Players' wrists rub along the top of a tabletop foosball game, where the side panels show a raw fibreboard edge. This part covers that edge over the top and down both ends, but not underneath, where the panel stands on the table. The panel is 9 mm thick, 483 mm long and 83 mm high, and its two top corners have a radius of 10 mm. The cover must lie flush with both faces of the panel and may add up to 2 mm to its outline. It sees indoor use, sweat and knocks, but carries no load. The game needs two, so 100,000 a year.

One strip without joints is the neatest cover, since a joint at a corner would lift first. I cut it from 1 mm PVC sheet with a steel-rule die, 9 mm wide to match the panel, and about 642 mm long: two ends of 73 mm, a top of 463 mm and two corner arcs.

It is laid warm and glued round the contour. At the 10 mm corners the outer skin stretches by about 5% (0.5 / 10.5), which warm PVC takes without cracking. The section is a plain rectangle, so the whole inner face is a glue face. The finished outline grows by 1 mm at the top and at each end.

The part in FreeCAD (millimetres):

```python
"""Edge band."""

import FreeCAD as App
import Part
from FreeCAD import Vector

LENGTH = 485
HEIGHT = 84
SIDE, BAND, CORNER = 9, 1, 10
SIDE_H = HEIGHT - BAND
END_Y = LENGTH / 2 - BAND


def side_block(grow=0):
    half = END_Y + grow
    height = SIDE_H + grow
    block = Part.makeBox(2 * half, height, SIDE, Vector(-half, 0, -SIDE))
    corners = [
        e
        for e in block.Edges
        if e.BoundBox.ZLength > SIDE / 2 and e.BoundBox.YMin > height / 2
    ]
    return block.makeFillet(CORNER + grow, corners)


band = side_block(BAND).cut(side_block())

result = band
Part.show(result)
```
